When a robot's elbow overruns, a striker on the forearm has to be caught softly. This part turns freely on the elbow's post and passes the blow to one of two rubber buffers. z = 0 is a step on the post; sizes in mm.

- Post: 87.96 across below z 0, 78 from there to z 9. The link's floor is at z -16 round the post, and at z -27 from 43 toward the shoulder, under the buffers.
- Striker: 8 degrees wide, radius 39.5 to 47.5, z 4.5 to 9.5. It must meet its counterpart 172 degrees each way from opposite, with 4.9 kN.
- Buffers: 25 across, 40 long, M6 studs 6 long. They work at 63 radius, z -5.5, on the side toward the shoulder, each against a link wall 46.7 from the centre line. At rest they should be squeezed slightly; one gives up to 15 degrees with 3.4 kN.
- Elsewhere the link's wall is at 48.5 radius.
- Needed: 300 a year, greased for life.

The collar is a ring with an arm. The ring's bore, 88.1 mm, turns on the post with 0.14 mm of play. A 4 mm ledge with a 79 mm bore rests on the post's step and keeps it from dropping to the link's floor. Outside it is 95 mm, 1 mm from the wall.

On the ledge stands a dog 5 mm high and 8 degrees wide. With the striker's 8 degrees, contact comes at 172. Counting only the 8 mm of root behind the contact, it bears 4,900 × 2.75 / (8 × 6.1² / 6) = 272 MPa, too much for 6061, so I use 7075-T6.

The arm is 14 mm wide: the walls leave 93.4 - 80 = 13.4, so each buffer is squeezed by 0.3. One M6 hole through it takes both studs. At the arm's root 3,400 × 15.5 / (19 × 14² / 6) is 85 MPa.

It is milled from both sides of 1 1/4 inch plate and hard anodised, since it slides.

CAD program (CadQuery, mm):

```python
"""Stop collar. Here z = 0 is its lower face, 15 below the post's step; the arm points to -x, toward the shoulder."""

from math import cos, radians, sin
import cadquery as cq

ELBOW_SWING = 172
ELBOW_FLANGE = 95
ELBOW_POST_D = 88
ELBOW_BEARING_Z = 734
OUTER_CLAMP_T = 3.5
STOP_NECK, STOP_SEAT_Z, STOP_COLLAR_Z, STOP_COLLAR_PLAY = 78, 721, 706, 0.1
STRIKER_H = 5
STRIKER_PLAY = 0.5
DOG_R = 56
VANE_R = 77
VANE_W = 14
VANE_CORNER = 3.5
BUFFER_STUD = (6, 6)
BUFFER_R = 63
LEAD_IN = 0.5


def polar(r, angle, x=0, y=0):
    return x + r * cos(radians(angle)), y + r * sin(radians(angle))


def sector(r0, r1, arc, z0, height):
    a0, a1 = arc
    middle = (a0 + a1) / 2
    return (
        cq.Workplane("XY", origin=(0, 0, z0))
        .moveTo(*polar(r0, a0))
        .threePointArc(polar(r0, middle), polar(r0, a1))
        .lineTo(*polar(r1, a1))
        .threePointArc(polar(r1, middle), polar(r1, a0))
        .close()
        .extrude(height)
    )


def bored(d, depth):
    """A flat-bottomed H7 seat with a lead-in."""
    return (
        cq.Workplane("XZ")
        .polyline([(0, 0), (d / 2 + LEAD_IN, 0), (d / 2, LEAD_IN), (d / 2, depth), (0, depth)])
        .close()
        .revolve(360, (0, 0), (0, 1))
    )


OUTER_CLAMP_Z = ELBOW_BEARING_Z - OUTER_CLAMP_T
POST_SHOULDER_Z = OUTER_CLAMP_Z - STRIKER_PLAY
STOP_HALF, STOP_BORE = (180 - ELBOW_SWING) / 2, STOP_NECK + 2 * STRIKER_PLAY  # half the angle that striker and dog each take up
STOP_COLLAR_H = POST_SHOULDER_Z - STRIKER_H - STOP_COLLAR_Z
STOP_COLLAR_SEAT = bored(ELBOW_POST_D + STOP_COLLAR_PLAY, STOP_SEAT_Z - STOP_COLLAR_Z)
BUFFER_HOLE = (
    cq.Workplane("XZ", origin=(-BUFFER_R, 0, STOP_COLLAR_H / 2))
    .circle(BUFFER_STUD[0] / 2)
    .extrude(VANE_W, both=True)
)


def stop_collar_outline():
    arm = cq.Workplane("XY").center(-VANE_R / 2, 0).rect(VANE_R, VANE_W).extrude(STOP_COLLAR_H)
    return (
        cq.Workplane("XY")
        .circle(ELBOW_FLANGE / 2)
        .extrude(STOP_COLLAR_H)
        .union(arm)
        .edges("|Z")
        .edges(cq.selectors.BoxSelector((1 - VANE_R, -VANE_W, 0), (0, VANE_W, STOP_COLLAR_H)))
        .fillet(VANE_CORNER)
    )


def dog():
    return sector(STOP_BORE / 2, DOG_R, (180 - STOP_HALF, 180 + STOP_HALF), STOP_COLLAR_H, STRIKER_H)


result = (
    stop_collar_outline()
    .cut(cq.Workplane("XY").circle(STOP_BORE / 2).extrude(STOP_COLLAR_H))
    .union(dog())
    .cut(STOP_COLLAR_SEAT)
    .cut(BUFFER_HOLE)
)
```
